This is the moving member of the robot arm's telescope, with 300 mm of stroke. Datum: its tail end, on the axis, with the telescope closed.

It runs in a plastic collar with a 90.8 x 60.8 opening. Guide shoes are bolted to its two narrow sides with M8, at 15 and 45, into tapped bars 8 thick that are welded inside. A 42 mm cylinder lies inside. At 57 its port block, 48 wide and 22 long, rises 43 from the axis at the back. At 15 its fixed pin goes in from the front; its head, 22 across, can float to 25.3 from the axis. The rod's 16 mm pin is at 620, front to back. A steel plug, nominally 79.7 x 49.7 and milled to suit each batch of tube, fills the last 65 mm before 660 and must be joined for good; the next tube butts against that end over the plug.

At full stroke the collar sees 2.4 kN m sideways and 0.4 kN m front to back. Grit and spray. 25 a year.

The cylinder has to lie inside and the collar fixes the outside, so this is stock rectangular tube, 90 x 60 x 5 in S355, sawn to 660. Stock tube may run 1% over, though, and at 90.9 it would jam in the 90.8 opening. So each bar must pass a 90.4 x 60.4 gauge before it is sawn, which leaves the collar 0.2 a side, less the chrome. At the collar the moments give 2400/30.8 + 400/24.4 = 94 MPa.

When the telescope closes, the tail has to pass the cylinder's fittings. The back wall gets an open slot 50 wide and 82 long, which clears the port block by 1 mm a side. The front wall gets one 28 wide and 29 long: the pin goes in through it, and its head can float 0.3 beyond the wall's inner face. At full stroke the slots are far from the collar, where the bending is greatest.

Four 16 mm holes near the head take plug welds, ground flush, so the end stays bare for the next tube. The shoes have 9 mm holes and the rod's pin 16.5. Hard chrome, put on after welding, gives the collar a smooth face that grit marks less.

CAD program (CadQuery, mm):

```python
"""Inner tube, drawn 10 out from closed. z runs along its axis, from the tail (the brief's 0) at -420 to the head at 240; y points to the back."""

import cadquery as cq

BOTH = (1, -1)
TELESCOPE_OUT = 10  # each stage, out from closed
CLEAR = {3: 3.4, 4: 4.5, 5: 5.5, 6: 6.6, 8: 9, 10: 11, 12: 13.5, 16: 17.5, 20: 22}
LONG_CYLINDER = (32, 20, 42, 14, 26, 53, 605, 300)
PIN_D = 16
EYE_NECK = 24
BOX_V = (-455, 225)
FLOOR_T = 10
CLEVIS_T = 10
CLEVIS_LUG = 20
SHOE_L = 60
SHOE_SCREWS = (-15, 15)
TUBE_W = 90
TUBE_H = 60
TUBE_WALL = 5
TUBE_R = 10
TUBE_V = (-420, 240)
PORT_SLOT_W, PIN_SLOT_W = 50, 28  # the tail is slotted to pass the cylinder's ports and pin
TELESCOPE_PIN_V = BOX_V[0] + FLOOR_T + CLEVIS_T + CLEVIS_LUG
ROD_PIN_V = TELESCOPE_PIN_V + LONG_CYLINDER[6] + TELESCOPE_OUT
PLUG_WELD_D, PLUG_WELD_AT = 16, (27, 205)  # four plug welds, ground flush, leave the tube's end bare for the next tube


def rounded_bar(w, h, radius, start, end):
    return (
        cq.Workplane("XY", origin=(0, 0, start))
        .rect(w, h)
        .extrude(end - start)
        .edges("|Z")
        .fillet(radius)
    )


def arm_tube(start, end):
    bore = rounded_bar(TUBE_W - 2 * TUBE_WALL, TUBE_H - 2 * TUBE_WALL, TUBE_R - TUBE_WALL, start, end)
    return rounded_bar(TUBE_W, TUBE_H, TUBE_R, start, end).cut(bore)


def drill(plane, d, depth, *places):
    """Holes right through the tube, square to the plane."""
    return cq.Workplane(plane).pushPoints(places).circle(d / 2).extrude(depth, both=True)


def tail_slots():
    """The back and the front one: the side of the tube, the width, and the middle of the round end."""
    port = EYE_NECK + LONG_CYLINDER[3] + 4
    return [(1, PORT_SLOT_W, TELESCOPE_PIN_V + port + TELESCOPE_OUT), (-1, PIN_SLOT_W, TELESCOPE_PIN_V + TELESCOPE_OUT)]


tube = (
    arm_tube(*TUBE_V)
    .cut(drill("YZ", CLEAR[8], TUBE_W, *[(0, TUBE_V[0] + SHOE_L / 2 + v) for v in SHOE_SCREWS]))
    .cut(drill("XZ", PIN_D + 0.5, TUBE_H, (0, ROD_PIN_V)))
    .cut(drill("XZ", PLUG_WELD_D, TUBE_H, *[(s * PLUG_WELD_AT[0], PLUG_WELD_AT[1]) for s in BOTH]))
)
for s, width, end in tail_slots():
    slot = (
        cq.Workplane("XZ", origin=(0, 0, TUBE_V[0]))
        .slot2D(2 * (end - TUBE_V[0]) + width, width, 90)
        .extrude(-s * TUBE_H)
    )
    tube = tube.cut(slot)

result = tube
```
